This is the face of a toy boy whose hollow head splits at y = 0 into a front and a rear half (x to his right, y forward, z up from the floor, mm). The torso splits at the same plane, and its roof, from z 117.1 to 118.5, has a 34.3 × 28.3 opening with 9 mm corners that must hold the head without letting it turn, while eight 0.8 mm leads pass through the neck and loop inside the face. The rear half offers 4.85 mm sockets, 1 deep, at x ±24.8, z 130.4, each with a 2.3 × 8 mm tapping screw whose head bears at y −2.5; a fringe has 2 mm pegs at x 14, z 156 and x −6, z 157.5; and ribs of the cap stand on the top edge at x ±22, z 166.7, bringing part of a 110 N press. It is for indoor play with drops from 0.85 m, at 200,000 a year.

Holding the head by shape rather than by screws settles the neck. A stem of 34 × 28 mm fills the torso's opening, and a 39 mm wide flange below the roof overlaps it by 2.35 mm a side. The stem's flat sides stop the head from turning. Its 31.2 × 25.2 mm bore leaves a 1.4 mm wall and ample room for eight leads.

The shell is injection moulded in ABS, which takes knocks and fine detail, with a 1.2 mm wall. It draws along y, so the eyes, raised 0.4 mm, the nose and the mouth's groove need no slide.

Two bosses take the screws from the rear half, and their 4.6 mm spigots enter its sockets by 1 mm. Above them the thin edges could step out of line, so two tabs a side, at z 142 and 160, reach 1.2 mm past the seam, just inside the rear wall. Two 2.2 mm holes take the fringe's pegs.

CAD program (CadQuery, mm):

```python
"""Head front."""

import math
import cadquery as cq

HEAD = [(119.6, 18, 16, 16, 2.4), (119.8, 25, 23, 23, 2.4), (123, 35.5, 29.5, 33, 2.5), (134, 40.1, 30.3, 39, 2.38),
        (148, 40, 33.5, 38.5, 2.35), (160, 39.3, 36, 35.5, 2.4), (172.5, 37, 35.5, 29, 2.3)]
DRAFT = 1.5
BOSS_DRAFT = 0.7
WALL = 1.4
THIN = 1.2
LARGE_PILOT = 1.8
LARGE_BOSS = 4.6
SPIGOT = 1
TORSO_TOP = 118.5
HEAD_TABS = (142, 160)
LIP = 1.2
PEG_HOLE = 2.2
NECK, NECK_STEM, NECK_FLANGE, NECK_BORE = (23, 20), (17, 14), (19.5, 16.5), (15.6, 12.6)  # half width and depth
NECK_CORNER = 9
FACE_TOP = 167
HEAD_SCREW = (24.8, 130.4)
EYE, EYE_SIZE, NOSE_Z, NOSE_D, MOUTH_Z, MOUTH_HALF = (14.5, 140.5), (2, 4.8), 134, 6, 128.5, 4
FRINGE_PEGS = ((14, 156), (-6, 157.5))


def tan(degrees):
    return math.tan(math.radians(degrees))


def blend(rows, t):
    """The row at t, 0 to 1, on the fair curve that the given rows guide."""
    degree = min(3, len(rows) - 1)
    spans = len(rows) - degree
    knots = [0] * degree + list(range(spans + 1)) + [spans] * degree
    k = min(max(int(t * spans), 0), spans - 1)
    near = rows[k:k + degree + 1]
    for r in range(1, degree + 1):
        shares = [(t * spans - knots[k + r + j]) / (knots[k + degree + 1 + j] - knots[k + r + j]) for j in range(len(near) - 1)]
        near = [[p + (q - p) * share for p, q in zip(a, b)] for a, b, share in zip(near, near[1:], shares)]
    return near[0]


def inset_row(rows, t, inset):
    """That row, moved into the body square to its skin."""
    row, ahead = blend(rows, t), blend(rows, t + 1e-4)
    slopes = [math.atan2(ahead[i] - row[i], ahead[0] - row[0]) for i in (1, 2, 3)]
    return [row[0] + inset * sum(map(math.sin, slopes)) / 3, *(r - inset * math.cos(s) for r, s in zip(row[1:4], slopes)), row[4]]


def level(rows, height, inset=0):
    """The t at which the skin reaches a height."""
    low, high = -0.01, 1.2
    for _ in range(40):
        middle = (low + high) / 2
        low, high = (middle, high) if inset_row(rows, middle, inset)[0] < height else (low, middle)
    return low


def section(row, slant, past):
    """A level outline of the half before the seam, drafted along y."""
    z, half, back, front, fullness = row

    def point(angle):
        c, s = math.cos(angle), math.sin(angle)
        r = (abs(c) ** fullness + abs(s) ** fullness) ** (-1 / fullness)
        y = (front if s > 0 else back) * r * s
        return cq.Vector(r * c * (half - tan(DRAFT) * y), y, z - slant * y)

    reach = past / front
    step = (math.pi + 2 * reach) / 16
    points = [point(k * step - reach) for k in range(17)]
    ways = [cq.Vector(-tan(DRAFT), way, -way * slant) * (step * front) for way in (1, -1)]
    curve = cq.Edge.makeSpline(points, tangents=ways, parameters=list(range(17)), scale=False)
    return cq.Wire.assembleEdges([curve, cq.Edge.makeLine(points[-1], points[0])])


def skin(rows, inset=0, high=None, past=0):
    """The front half that the rows guide, less a wall of inset, up to high. It reaches past its seam by past."""
    end = 1 if high is None else level(rows, high, inset)
    count = 2 if len(rows) == 2 else 2 * len(rows) + 1
    marks = [end * i / (count - 1) for i in range(count)]
    return cq.Solid.makeLoft([section(inset_row(rows, t, inset), tan(1) * (2 * t - 1), past) for t in marks], count == 2)


def oval(size, low, high):
    """A half slice of the neck."""
    return skin([(z, size[0], size[1], size[1], 2.4) for z in (low, high)])


def post(at, start, end, d):
    """A boss or core pin along y at (x, z), d across at start, that grows toward end."""
    length = abs(end - start)
    return cq.Solid.makeCone(d / 2, d / 2 + length * tan(BOSS_DRAFT), length,
                             cq.Vector(at[0], start, at[1]), cq.Vector(0, end - start, 0))


def rib(x, z, width, height, length):
    """A box of these sizes, centred on x and z at the seam, that grows toward the front."""
    grow = 2 * length * tan(BOSS_DRAFT)
    return (
        cq.Workplane("XZ", origin=(x, 0, z))
        .rect(width, height)
        .workplane(offset=-length)
        .rect(width + grow, height + grow)
        .loft(ruled=True)
    )


def pair(at):
    return [(at[0], at[1]), (-at[0], at[1])]


HEAD_SCREWS = pair(HEAD_SCREW)


def neck_slice(size, low, high, corner, slant=(0, 0)):
    """Half of a level slice of the neck; its lower and upper faces fall away from the seam by slant degrees."""
    far = size[0] - size[1] * tan(DRAFT)
    sides = (
        cq.Workplane("YZ")
        .polyline([(-1, low + tan(slant[0])), (30, low - 30 * tan(slant[0])), (30, high - 30 * tan(slant[1])), (-1, high + tan(slant[1]))])
        .close()
        .extrude(40, both=True)
    )
    return (
        cq.Workplane("XY", origin=(0, 0, low - 1))
        .polyline([(-size[0], 0), (size[0], 0), (far, size[1]), (-far, size[1])])
        .close()
        .extrude(high - low + 2)
        .edges("|Z").edges(">Y")
        .fillet(corner)
        .intersect(sides)
    )


neck_bore = (
    cq.Workplane("XY", origin=(0, 0, 95))
    .rect(2 * NECK_BORE[0], 2 * NECK_BORE[1])
    .extrude(29)
    .edges("|Z")
    .fillet(NECK_CORNER + 1)
)

ledge = TORSO_TOP - WALL - 0.18
head_shell = (
    cq.Workplane(obj=skin(HEAD, high=FACE_TOP))
    .union(oval(NECK, TORSO_TOP + 0.02, HEAD[0][0] + 2.2))
    .union(neck_slice(NECK_STEM, ledge - 0.8, TORSO_TOP + 1, NECK_CORNER))  # stem and flange lock it in the torso
    .union(neck_slice(NECK_FLANGE, ledge - 1.8, ledge, NECK_CORNER + 2, (-1, 1)))
    .cut(cq.Workplane(obj=skin(HEAD, THIN, high=FACE_TOP + 2, past=2)))
    .cut(neck_bore)
)

tabs = [(way, inset_row(HEAD, level(HEAD, z, THIN), THIN)[1], z) for z in HEAD_TABS for way in (1, -1)]
inside = skin(HEAD, THIN / 2, past=2)

face = cq.Workplane("XY")
for at in HEAD_SCREWS:
    face = face.union(post(at, 0.5, 40, LARGE_BOSS + 0.03))
for way, x, z in tabs:
    face = face.union(rib(way * (x + 0.3), z, 3.4, 1.1, 20))
face = face.intersect(cq.Workplane(obj=inside))

for way, x, z in tabs:  # align the rear shell
    face = face.union(cq.Workplane("XY", origin=(way * (x - 0.75), (0.5 - LIP) / 2, z)).box(1.2, LIP + 0.5, 1))
for at in HEAD_SCREWS:
    face = face.union(post(at, -SPIGOT, 0.5, LARGE_BOSS))
face = face.union(head_shell)

# eyes and nose
nose_y = blend(HEAD, level(HEAD, NOSE_Z))[3] - 1.4
nose = cq.Workplane(cq.Plane((0, nose_y, NOSE_Z), (0, -1, 0), (0, 0, 1))).sphere(NOSE_D / 2)
features = (
    cq.Workplane("XZ", origin=(0, 25, 0))
    .pushPoints(pair(EYE))
    .ellipse(*EYE_SIZE)
    .extrude(-20)
    .intersect(cq.Workplane(obj=skin(HEAD, -0.4)))
    .union(nose)
    .cut(cq.Workplane(obj=inside))
)
face = face.union(features)

# mouth
smile = (MOUTH_HALF ** 2 + 1) / 2  # radius
(low_x, low_z), (high_x, high_z) = [
    (MOUTH_HALF * k, MOUTH_Z + smile - (smile - 1) * k) for k in (1 + 0.4 / smile, 1 - 0.4 / smile)
]
mouth = (
    cq.Workplane("XZ", origin=(0, 25, 0))
    .moveTo(-low_x, low_z)
    .threePointArc((0, MOUTH_Z - 0.4), (low_x, low_z))
    .tangentArcPoint((high_x, high_z), relative=False)
    .threePointArc((0, MOUTH_Z + 0.4), (-high_x, high_z))
    .tangentArcPoint((-low_x, low_z), relative=False)
    .close()
    .extrude(-20)
    .cut(cq.Workplane(obj=skin(HEAD, 0.3, past=2)))
)
face = face.cut(mouth)

for at in HEAD_SCREWS:
    face = face.cut(cq.Workplane(obj=post(at, 9, -2, LARGE_PILOT - 0.15)))
pegs = cq.Workplane("XZ", origin=(0, 25, 0)).pushPoints(FRINGE_PEGS).circle(PEG_HOLE / 2).extrude(-20)

result = face.cut(pegs)
```
